- Removable cover over the wiring chamber in the left side of a camera carrier.
- Datum: the carrier's rear pivot, x forward, z up. The carrier's side spans x −15 to 83, z −19 to 35, with its lower rear corner rounded by 19 mm.
- Opening: a 17 mm round at the datum, widening to a chamber that ends at x 54, z −7 to 22.
- A 1 mm seal cord lies round it, in a groove that ends 2.4 mm outside the opening.
- M2.5 countersunk screws at (−4, 14.5), (20, 26), (50, 27), (59, 7), (45, −12.5), (9, −12.8).
- A link swings past 1.1 mm outside the carrier's face. The carrier can be recessed to suit the cover.
- 0.1 MPa of water or gas, either way. Sewage.
- 300 a year.

Anything that stands 1.1 mm proud would catch the link, so the cover lies in a recess, flush with the carrier, and its screw heads are sunk.

The heads set the thickness. An M2.5 countersink is 1.45 mm deep, and 2.28 mm sheet leaves 0.8 mm of straight hole below it. Gas inside pushes the sheet off the chamber's rim, so that it spans the 39 mm between its upper and lower screws. There 0.1 MPa bends it with only about 22 MPa, so it stays flat on the cord.

The outline runs from x −12.5 to 63 and z −16.5 to 31, which takes in groove and screws. Large radii at the lower corners, 16 mm at the rear, follow the carrier's rounded end. Stainless 304 needs no coating. The laser cuts the outline, and the countersunk holes are drilled in a jig.

CAD program (build123d, mm):

```python
"""Carrier cover. From the carrier's rear pivot x runs forward and y down; z runs outward from the cover's inner face."""

from math import acos, sin, tan
from build123d import *

ARM_HALF = 23
SHEET_T = 2.28
CARRIER_COVER_T = SHEET_T
CARRIER_COVER_SCREWS = ((-4, 14.5), (20, 26), (50, 27), (59, 7), (45, -12.5), (9, -12.8))
X, Y, Z = Vector(1, 0, 0), Vector(0, 1, 0), Vector(0, 0, 1)
CUT = Mode.SUBTRACT


def seat(point, out, across=None):
    """A place whose z axis points along out."""
    return Plane(point, x_dir=across or (Y if abs(out.X) else X), z_dir=out).location


CARRIER_COVER = seat((0, ARM_HALF - CARRIER_COVER_T, 0), Y)
CARRIER_SCREWS = [seat((x, ARM_HALF, z), Y) for x, z in CARRIER_COVER_SCREWS]


def joined(runs):
    """A face bounded by runs of one point (a corner), two (a line) or three (an arc), with lines between them."""
    edges = []
    for run, following in zip(runs, runs[1:] + runs[:1]):
        if len(run) > 1:
            edges.append((Edge.make_three_point_arc if len(run) == 3 else Edge.make_line)(*run))
        if (Vector(following[0]) - Vector(run[-1])).length > 1e-6:
            edges.append(Edge.make_line(run[-1], following[0]))
    face = Face(Wire(edges))
    return face if face.normal_at().Z > 0 else -face


def outline(*corners):
    """A face through corners (u, v) or (u, v, r): r rounds the corner, a negative r chamfers it."""
    points, runs = [Vector(corner[:2]) for corner in corners], []
    for k, (point, corner) in enumerate(zip(points, corners)):
        r = corner[2] if len(corner) > 2 else 0
        back, ahead = (points[k - 1] - point).normalized(), (points[(k + 1) % len(points)] - point).normalized()
        if r > 0:
            half = acos(back.dot(ahead)) / 2
            runs.append([point + back * (r / tan(half)), point + (back + ahead).normalized() * (r / sin(half) - r), point + ahead * (r / tan(half))])
        else:
            runs.append([point - back * r, point - ahead * r] if r else [point])
    return joined(runs)


def along_z(face, z0, z1, mode=Mode.ADD):
    """Extrudes a face drawn in (x, y)."""
    return extrude(Plane.XY.offset(z0) * face, z1 - z0, dir=Z, mode=mode)


def turned(*corners, mode=Mode.ADD):
    """Revolves a profile of (radius, z) corners about z."""
    return revolve(Plane.XZ * outline(*corners), Axis.Z, mode=mode)


def holes(places, *steps, below=0):
    """Stepped holes that start below each place. A step is (diameter, depth) or (diameter, depth, chamfer at its mouth)."""
    corners, top = [(0, -below)], -below
    for d, depth, *lead_in in steps:
        corners += [(d / 2 + lead_in[0], top), (d / 2, top - lead_in[0])] if lead_in else [(d / 2, top)]
        top = -below - depth
        corners.append((d / 2, top))
    cutter = turned(*corners, (0, top), mode=Mode.PRIVATE)
    with Locations(places):
        add(cutter, mode=CUT)


def countersunk(places, d, depth):
    """Clearance holes for ISO 10642 heads."""
    clear = {2: 2.2, 2.5: 2.7, 3: 3.4, 4: 4.5, 5: 5.5}[d]
    holes(places, (clear, depth, (2.24 * d - clear) / 2))


def carrier_cover_face(grow=0):
    rear, front, bottom, top, r = -12.5 - grow, 63 + grow, -16.5 - grow, 31 + grow, 6 + grow
    return outline((rear, bottom, r + 10), (front, bottom, r + 8), (front, top, r), (rear, top, r))


with BuildPart() as cover:
    along_z(Rot(X=180) * carrier_cover_face(), 0, CARRIER_COVER_T)
    countersunk([CARRIER_COVER.inverse() * screw for screw in CARRIER_SCREWS], 2.5, CARRIER_COVER_T)

result = cover.part
```
